Each driven wheel of a light robot car is made of two discs with a rubber ring between them. This is the disc next to the car.

- The tyre is an O-ring of 50 mm inside diameter and 4 mm cord. Over the tyre the wheel must measure 62 mm.
- The other disc is glued to its outer face and holds the other half of the tyre. Together they may be 20 mm wide.
- The steel axle ends in a knurl 3.7 mm across and 14 mm long, which passes through this disc into the other. There is no room for a hub or nut.
- Loads: 27 N on the wheel, and up to 0.53 N m about the axle when a child pushes the car.
- Every gram counts.
- 100 a year.

For a wheel of 62 mm the 4 mm cord must sit on a 54 mm seat, which stretches the ring by 8% and keeps it on. Half of its round groove is cut into this disc. At 60 mm outside, the wood leaves 1 mm of rubber standing out.

The disc is routed beech, 9 mm thick, because the knurl needs length to grip. Its 3.6 mm bore is a press fit, and grips over the 8 mm between its chamfers. If this disc took the whole 0.53 N m alone, the wood around the knurl would see about 530 / (2 x pi x 1.85² x 8) = 3.1 MPa.

Between a 16 mm hub and a 46 mm circle the glued face is hollowed 5 mm deep. This saves about 5 g and leaves a 4 mm web. Hub and rim still offer some 800 mm2 for glue.

The rim next to the car is rounded to 1 mm, and 0.5 mm chamfers guide the axle in.

The part in build123d (millimetres):

```python
"""Inner disc."""

from build123d import *

DISC_D, DISC_T, WHEEL_EDGE_R = 60, 9, 1
DISC_BORE = 3.6
WOOD_LEAD_IN = 0.5
DISC_HUB_D, DISC_HOLLOW_D, DISC_HOLLOW = 16, 46, 5  # the glued faces are hollowed, to save weight
TYRE_BORE, TYRE_CORD = 54, 4  # an O-ring of 50 x 4, drawn stretched by 8%
UP = (Align.CENTER, Align.CENTER, Align.MIN)


def lead_in(part, bore):
    """The two mouths of a bore."""
    return part.edges().filter_by(GeomType.CIRCLE).filter_by(lambda e: abs(e.radius - bore / 2) < 0.001 and e.is_closed)


bore_depth = DISC_T

with BuildPart() as disc:
    Cylinder(DISC_D / 2, DISC_T, align=UP)
    fillet(disc.edges().sort_by(Axis.Z)[0], WHEEL_EDGE_R)
    with BuildSketch(Plane.XZ):
        with Locations((TYRE_BORE / 2 + TYRE_CORD, DISC_T)):
            SlotOverall(2 * TYRE_CORD, TYRE_CORD)
    revolve(mode=Mode.SUBTRACT)
    with BuildSketch(Plane.XY.offset(DISC_T)):
        Circle(DISC_HOLLOW_D / 2)
        Circle(DISC_HUB_D / 2, mode=Mode.SUBTRACT)
    extrude(amount=-DISC_HOLLOW, mode=Mode.SUBTRACT)
    with Locations((0, 0, DISC_T)):
        Hole(DISC_BORE / 2, bore_depth)
    chamfer(lead_in(disc, DISC_BORE).filter_by(lambda e: round(e.arc_center.Z, 2) in (0, DISC_T)), WOOD_LEAD_IN)

result = disc.part
```
